This part closes the leg drive of a toy spider and carries its gearbox. In mm, x from the tail, y from the middle, z from the floor:

- Eight posts, 3.7 thick below a 0.3 chamfer at the tip, end at z 30.1: x 158.5, y ±19; x 135.5, 121.2 and 106.8, y ±32.8. The leg carriers on them reach z 28.35 and must stay down. A leg pulled outward with 70 N puts 86 N sideways on one tip.
- Chassis bosses for 2.2 screws, tops at z 28.5: x 96.5, y ±23; x 146.8, y ±34.
- The gearbox's underside is at z 29.5. Its screw lugs lie at z 40.5: (121, -18), (128, 20.2), (155.4, -25). A 2 mm dowel comes down at (97.6, 4), a 9 mm crank at (141, -12) and an 11.3 mm ring at (150, 0).
- At the waist the shell is open from x 92.5 to 119, up to z 41 and out to y 33. Fill it, with a ledge out to y 37.5.
- Four thin wires pass forward at y 25.

200,000 a year.

The gap between chassis and gearbox leaves 1 mm, so the part is a 1 mm ABS plate from z 28.5 to 29.5, 0.15 mm above the carriers.

A hole in that plate, less a lead-in of 0.3 mm, would hold a post over only 0.7 mm. I raise a cap of 6.6 mm over each one, so that the post enters 1.6 mm deep and bears over about 1 mm between the chamfers. At 86 N that is 86 / (3.7 × 1) = 23 MPa. A real pull test must confirm it.

Three bosses rise to the gearbox's lugs. The dowel's hole is a slot along x, so it only stops the gearbox from turning while the ring centres it. Windows let the ring and the crank through, and another lies under the motor.

The waist blocks are part of the same moulding, which saves two pieces and their joints. They are hollow from below, except over the hindmost posts, where they are cored from above so that the sockets stay whole. Two forks with a gap of 1.9 mm hold the wires. The mould parts round the plate.

The ledges are cored from below to walls of about 1 mm. Solid, they would be up to 3.4 mm thick beside the blocks on a plate of 1 mm, and would sink where they show. Three rooms in each ledge stop short of its two sockets, which stay whole. Outward of the sockets the ledges are still about 2.1 mm thick, and a faint sink may show there.

The model, in FreeCAD:

```python
"""Leg cover. It holds the tips of the legs' posts, keeps the carriers down, and shows at the waist as the black ledges and blocks."""

import math
import FreeCAD as App
import Part
from FreeCAD import Vector

WALL = 1
LUG = 1.8
PILOT_D = 1.8
CLEAR_D = 2.4
BOSS_D = 4.4
SEAM_Z = 28.5
SEAM_STEP_X = 141
LEDGE_Y, WAIST_X, BLOCK_FRONT_X, BLOCK_Y, BLOCK_Z = 37.5, 92.5, 119, 33, 41
REAR_ROOTS = [(135.5, 32.8, 8), (121.2, 32.8, -1), (106.8, 32.8, -6.5)]
FRONT_ROOT = (158.5, 19, 0)
LEG_ROOTS = [FRONT_ROOT, *REAR_ROOTS]
PIVOTS = [(root[0], side * root[1]) for root in LEG_ROOTS for side in (1, -1)]
LEAD_IN = 0.3  # chamfer of bores, pins and pegs
CAGE_X = 150
DECK_Z = SEAM_Z + WALL  # top of the leg cover
PIVOT_D, PIVOT_TOP, PIVOT_CAP_D = 4, DECK_Z + 0.6, 6.6  # the legs' posts stand in ribs and end in sockets of the leg cover
COVER_SCREWS = [(x, side * y) for x, y in ((96.5, 23), (146.8, 34)) for side in (1, -1)]
MODULE = 0.5
SHIFT = 0.3
PINION_N = 10
CROWN_N = 26
SMALL_N = 12
SECOND_N = 32
OUTPUT_N = 30
CRANK_N = 48


def beside(point, teeth, angle):
    """The centre of a gear that meshes with one at point; teeth is their sum."""
    return point[0] + MODULE * teeth / 2 * math.cos(math.radians(angle)), point[1] + MODULE * teeth / 2 * math.sin(math.radians(angle))


CRANK_WAY, SECOND_WAY, CROWN_WAY = 233, 143, 192
OUTPUT_AT = (CAGE_X, 0)
CRANK_AT = beside(OUTPUT_AT, SMALL_N + CRANK_N, CRANK_WAY)
SECOND_AT = beside(OUTPUT_AT, SMALL_N + OUTPUT_N, SECOND_WAY)
CROWN_AT = beside(SECOND_AT, SMALL_N + SECOND_N, CROWN_WAY)
GEARBOX_WALL = 1
GEAR_FLOOR_Z = DECK_Z + GEARBOX_WALL
GEAR_Z = [GEAR_FLOOR_Z + dz for dz in (0.1, 3, 5.3, 7.4)]  # undersides of the four wheels
CROWN_DISC = 1
PINION_LIFT = PINION_N / 2 + SHIFT + 1.5  # modules from a crown's disc to its pinion's axis
MOTOR_X, MOTOR_Y, MOTOR_Z = CROWN_AT[0] - MODULE * CROWN_N / 2 - 5, CROWN_AT[1], GEAR_Z[3] + CROWN_DISC + MODULE * PINION_LIFT
GEARBOX_SCREWS = [(121, -18), (128, 20.2), (155.4, -25)]
GEARBOX_DOWEL = (97.6, MOTOR_Y)
DOWEL_D = 2
JOURNAL_D = 9
CLIP_X, CLIP_Y, CLIP_GAP = (104, 122), 24.7, 1.9  # forks on the leg cover for the leads to the head


def both(points):
    """The corners and their mirror images on the other side."""
    return [*points, *[(x, -y) for x, y in reversed(points)]]


def chiselled(planes, inset, stock):
    """What is left of the stock behind all the planes, each a point and a normal, moved in by inset."""
    for point, normal in planes:
        stock = stock.cut(Part.makeCylinder(300, 300, point - normal * inset, normal))
    return stock


def gem(corners, inset=0):
    """A faceted body through its corners."""
    corners = [Vector(*corner) for corner in corners]
    planes, sides, faces = [], [], []
    for i, a in enumerate(corners):
        for j, b in enumerate(corners[:i]):
            for c in corners[:j]:
                normal = (b - a).cross(c - a)
                if normal.Length < 1e-6:
                    continue
                normal.normalize()
                heights = [(p - a).dot(normal) for p in corners]
                if max(heights) > 1e-6:
                    normal, heights = normal * -1, [-h for h in heights]
                if max(heights) > 1e-6:
                    continue  # corners on both sides of the plane
                side = [p for p, h in zip(corners, heights) if h > -1e-6]
                if side in sides:
                    continue
                sides.append(side)
                planes.append((a, normal))
                centre = sum(side, Vector()) * (1 / len(side))
                x_dir = side[0] - centre
                y_dir = normal.cross(x_dir)
                ring = sorted(side, key=lambda p: math.atan2((p - centre).dot(y_dir), (p - centre).dot(x_dir)))
                faces.append(Part.Face(Part.makePolygon([*ring, ring[0]])))
    body = Part.makeSolid(Part.makeShell(faces))
    return chiselled(planes, inset, body) if inset else body


def cone(x, y, z0, z1, d, draft=0.6):
    """A round post or hole of diameter d at z0 that narrows toward z1, or widens if draft is negative."""
    height, start, way = abs(z1 - z0), Vector(x, y, z0), Vector(0, 0, 1 if z1 > z0 else -1)
    tip = d - 2 * height * math.tan(math.radians(draft))
    return Part.makeCone(d / 2, tip / 2, height, start, way) if draft else Part.makeCylinder(d / 2, height, start, way)


def pilot(x, y, z0, z1):
    """The cored hole for a tapping screw that enters at z0."""
    return cone(x, y, z0, z1, PILOT_D)


def bore(x, y, z0, z1, d, lead=LEAD_IN):
    """A hole that is entered from below at z0, through a chamfer."""
    return cone(x, y, z0, z1, d, 0).fuse(Part.makeCone(d / 2 + lead, d / 2 - 0.1, lead + 0.1, Vector(x, y, z0)))


def brick(x0, x1, y0, y1, z0, z1, draft=0.0):
    """A block of these sizes at z0 that narrows toward z1 by its draft."""
    (x0, x1), (y0, y1), e = sorted((x0, x1)), sorted((y0, y1)), abs(z1 - z0) * math.tan(math.radians(draft))
    return gem([(x, y, z) for z, k in ((z0, 0), (z1, e)) for x in (x0 + k, x1 - k) for y in (y0 + k, y1 - k)])


def upright(points, z0, z1):
    """A plate with these corners."""
    ring = [Vector(x, y, z0) for x, y in [*points, points[0]]]
    return Part.Face(Part.makePolygon(ring)).extrude(Vector(0, 0, z1 - z0))


def tapered(points, z0, z1, draft):
    """A convex block with these corners, counterclockwise, at z0 that narrows toward z1."""
    e = (z1 - z0) * math.tan(math.radians(draft))
    low = [Vector(x, y, z0) for x, y in points]
    high = []
    for k, corner in enumerate(low):
        before = (corner - low[k - 1]).normalize()
        after = (low[(k + 1) % len(low)] - corner).normalize()
        high.append(corner + (after - before) * (e / before.cross(after).z) + Vector(0, 0, z1 - z0))
    return gem([(p.x, p.y, p.z) for p in low + high])


def pair(shape):
    return [shape, shape.mirror(Vector(0, 0, 0), Vector(0, 1, 0))]


def waist_block(inset=0):
    x0, x1 = WAIST_X + 0.6, BLOCK_FRONT_X - 0.1
    block = [(x0 - 0.3, 27.9, 20), (x1 + 0.5, 27.9, 20), (x0 - 0.3, BLOCK_Y + 0.4, 20),
             (x1 + 0.5, BLOCK_Y - 0.2, 20), (x0 + 0.2, 28.2, BLOCK_Z), (x1 - 0.2, 28.2, BLOCK_Z),
             (x0 + 0.2, BLOCK_Y - 1.2, BLOCK_Z), (x1 - 0.2, BLOCK_Y - 1.9, BLOCK_Z),
             (x0 + 0.2, BLOCK_Y, BLOCK_Z - 1.6), (x1 - 0.2, BLOCK_Y - 0.6, BLOCK_Z - 1.6)]
    return gem(block, inset)


def pivot_cap(x, y):
    """The leg cover's boss over a leg's post."""
    return [cone(x, y, SEAM_Z, DECK_Z, PIVOT_CAP_D, 0), cone(x, y, DECK_Z, PIVOT_TOP + WALL, PIVOT_CAP_D, 38)]


def window(x, y, length, width, radius):
    """A rounded rectangular opening in the plate."""
    box = Part.makeBox(length, width, WALL, Vector(x - length / 2, y - width / 2, SEAM_Z))
    return box.makeFillet(radius, [e for e in box.Edges if e.BoundBox.ZLength > WALL / 2])


def slot(x, y, length, width):
    """A round-ended opening in the plate, along x."""
    r = width / 2
    x0, x1 = x - length / 2 + r, x + length / 2 - r
    a, b, c, d = [Vector(px, py, SEAM_Z) for px, py in ((x0, y - r), (x1, y - r), (x1, y + r), (x0, y + r))]
    edges = [Part.LineSegment(a, b), Part.Arc(b, Vector(x1 + r, y, SEAM_Z), c),
             Part.LineSegment(c, d), Part.Arc(d, Vector(x0 - r, y, SEAM_Z), a)]
    return Part.Face(Part.Wire([e.toShape() for e in edges])).extrude(Vector(0, 0, WALL))


plan = both([(WAIST_X + 0.3, BLOCK_Y), (WAIST_X - 1.2, LEDGE_Y), (132.5, LEDGE_Y), (SEAM_STEP_X - 0.4, 40.2), (SEAM_STEP_X - 0.4, 36.2),
             (150, 37.2), (163, 22)])
ledge = [(WAIST_X + 0.6, 30, SEAM_Z + 0.5), (WAIST_X - 0.4, LEDGE_Y - 0.1, SEAM_Z + 0.5), (WAIST_X - 0.4, LEDGE_Y - 0.2, DECK_Z + 0.4),
         (WAIST_X + 0.7, 31, 33),
         (BLOCK_FRONT_X, 30, SEAM_Z + 0.5), (130, LEDGE_Y - 0.1, SEAM_Z + 0.5), (129.6, LEDGE_Y - 0.2, DECK_Z + 0.4),
         (BLOCK_FRONT_X + 0.5, 31, 33)]
# Rooms that core a ledge from below to walls of about 1; they stop short of its two sockets
ledge_top = (Vector(*ledge[2]), Vector(0, ledge[3][2] - ledge[2][2], ledge[2][1] - ledge[3][1]).normalize())
hind, middle, edge = REAR_ROOTS[2][0], REAR_ROOTS[1][0], LEDGE_Y - WALL - 0.1
rooms = [[(WAIST_X + 1.3, BLOCK_Y + 0.2), (hind - 3.7, BLOCK_Y), (hind - 2, edge), (WAIST_X + 0.8, edge)],
         [(hind + 3.7, BLOCK_Y - 0.1), (middle - 3.8, BLOCK_Y - 0.3), (middle - 2, edge), (hind + 2, edge)],
         [(middle + 2.8, 34.8), (middle + 5.4, edge), (middle + 2, edge)]]

strip = gem([(x, y, z) for x in (WAIST_X + 1.4, BLOCK_FRONT_X - 8)
             for y, z in ((BLOCK_Y - 1, 31), (BLOCK_Y + 0.8, 31), (BLOCK_Y + 0.5, 35.6), (BLOCK_Y - 1, 36.4))])
side = waist_block().multiFuse([gem(ledge), strip]).removeSplitter()
side = side.cut(Part.makeBox(100, 100, 20, Vector(80, -20, SEAM_Z + 0.6 - 20)))

posts = [cone(x, y, MOTOR_Z - LUG, DECK_Z - 0.1, BOSS_D - 0.1, -0.6) for x, y in GEARBOX_SCREWS]
posts += [brick(x - 1.2, x + 1.2, CLIP_Y + way * CLIP_GAP / 2, CLIP_Y + way * (CLIP_GAP / 2 + 1.1), DECK_Z - 0.1, DECK_Z + 8.5, 0.6)
          for x in CLIP_X for way in (1, -1)]
cover = upright(plan, SEAM_Z, DECK_Z).multiFuse([*pair(side), *posts]).removeSplitter()

pier = REAR_ROOTS[2][0]  # over the hindmost posts the block is cored from above, under the shell's sill
cores = [*pair(waist_block(WALL).cut(brick(pier - 3.4, pier + 3.4, 0, 40, 0, 50, -0.6))),
         *pair(brick(pier - 2.4, pier + 2.4, 27.4, 30.4, PIVOT_TOP + WALL, 50, -0.6))]
for core in cores:
    cover = cover.cut(core)
for room in rooms:
    core = tapered(room, SEAM_Z, SEAM_Z + 4, 0.6)
    for shape in pair(chiselled([ledge_top], WALL, core)):
        cover = cover.cut(shape)
cover = cover.removeSplitter()

cover = cover.multiFuse([cap for x, y in PIVOTS for cap in pivot_cap(x, y)]).removeSplitter()
holes = [bore(x, y, SEAM_Z, PIVOT_TOP + 0.1, PIVOT_D - 0.1) for x, y in PIVOTS]
holes += [cone(x, y, SEAM_Z, DECK_Z, CLEAR_D, 0) for x, y in COVER_SCREWS]
holes += [pilot(x, y, MOTOR_Z - LUG, DECK_Z + 2) for x, y in GEARBOX_SCREWS]
# windows under the motor and the gears
holes += [window(x, 0, 26, 30, 3) for x in (MOTOR_X - 5.5, CAGE_X - 6.5)]
holes.append(Part.makeCylinder(JOURNAL_D / 2 + 0.5, WALL, Vector(*CRANK_AT, SEAM_Z)))
holes.append(slot(*GEARBOX_DOWEL, DOWEL_D + 0.8, DOWEL_D + 0.1))
for hole in holes:
    cover = cover.cut(hole)

result = cover.removeSplitter()
Part.show(result)
```
